Small gear wanted, for the servo that tilts a drone's camera. Datum: the servo's axis, x along its shaft from the camera's middle; mm.

The plastic shaft is 3.0 across with one flat, 1.0 from its axis, and offers x 12 to 14.1 for the gear. The mating gear is acetal, with 28 teeth of module 0.5 and 20° pressure angle, over the same length; its axis is 12.5 away. The frame ends at x 11.8, the servo's fixed neck round the shaft, 5.6 across, ends at x 11.9, and a cover begins at x 14.2.

The servo gives up to 20 N mm and reverses often. The gear may not creep on the shaft, and the teeth may not bind when moulding sizes vary a little. There is no grease. Temperature is 0 to 40 °C. One per drone, 30,000 a year.

A distance of 12.5 mm at module 0.5 makes 50 teeth in all, so this gear has 22. It uses the full 2.1 mm of length. At a pitch radius of 5.5 mm, 20 N mm gives 3.6 N on a tooth.

The mate is acetal, and acetal on acetal wears and squeaks when dry. I take plain nylon, moulded, which is also tough enough for a press fit.

The bore follows the shaft with its flat, 0.08 mm tighter across. The flat carries the torque, and the press removes the play that would show as a twitch in the picture. Some 3.4 mm of nylon between bore and tooth roots holds the grip. A 0.25 mm chamfer at the inner end starts the gear on the shaft. The teeth are 0.03 mm thinner than nominal, so that small errors of size don't jam the mesh.

The part in FreeCAD (millimetres):

```python
"""Servo pinion. Pressed onto the flat of the servo's shaft, about the x axis."""

import math
import FreeCAD as App
import Part
from FreeCAD import Vector

TILT_Y = -67
TILT_Z = 24.3
MODULE, GEAR_TEETH, PINION_TEETH, GEAR_X = 0.5, 28, 22, (12, 14.1)
PRESS = 0.08
BACKLASH = 0.06
SERVO_DROP = 1.7
SERVO_SHAFT = 3
SERVO_Y, SERVO_Z = TILT_Y + math.sqrt((MODULE * (GEAR_TEETH + PINION_TEETH) / 2) ** 2 - SERVO_DROP**2), TILT_Z - SERVO_DROP


def polar(r, angle):
    return r * math.cos(math.radians(angle)), r * math.sin(math.radians(angle))


def gear_face(teeth, first, x):
    """Involute teeth of 20 degrees; the first tooth at that angle."""
    pitch, pressure = MODULE * teeth / 2, math.radians(20)
    base, tip, root = pitch * math.cos(pressure), pitch + MODULE, pitch - 1.25 * MODULE
    involute = lambda r: math.tan(math.acos(min(base / r, 1))) - math.acos(min(base / r, 1))
    half = lambda r: math.degrees((math.pi * MODULE / 2 - BACKLASH / 2) / (2 * pitch) + involute(pitch) - involute(r))
    edges = []
    for k in range(teeth):
        at, step = first + 360 * k / teeth, 360 / teeth
        up, down = ([Vector(x, *polar(r, at + way * half(r))) for r in (root, pitch, tip)] for way in (-1, 1))
        edges += [
            Part.Arc(*up).toShape(),
            Part.LineSegment(up[2], down[2]).toShape(),
            Part.Arc(*down[::-1]).toShape(),
            Part.LineSegment(down[0], Vector(x, *polar(root, at + step - half(root)))).toShape(),
        ]
    return Part.Face(Part.Wire(edges))


MESH_ANGLE = math.degrees(math.atan2(SERVO_Z - TILT_Z, SERVO_Y - TILT_Y))


def servo_shaft(x0, x1, play=0):
    r = (SERVO_SHAFT + play) / 2
    flat = SERVO_SHAFT / 2 - 0.5 + play / 2
    y = math.sqrt(r**2 - flat**2)
    left, right = Vector(x0, -y, flat), Vector(x0, y, flat)
    edges = [Part.Arc(left, Vector(x0, 0, -r), right).toShape(), Part.LineSegment(right, left).toShape()]
    return Part.Face(Part.Wire(edges)).extrude(Vector(x1 - x0, 0, 0))


pinion = gear_face(PINION_TEETH, MESH_ANGLE + 180 + 180 / PINION_TEETH, GEAR_X[0]).extrude(Vector(GEAR_X[1] - GEAR_X[0], 0, 0))
pinion = pinion.cut(servo_shaft(*GEAR_X, -PRESS))

# the rim of the shaft's hole on the low x side
rim = [e for e in pinion.Edges if all(v.X < GEAR_X[0] + 0.001 and math.hypot(v.Y, v.Z) < SERVO_SHAFT for v in e.Vertexes)]
pinion = pinion.makeChamfer(0.25, rim)

result = pinion
Part.show(result)
```
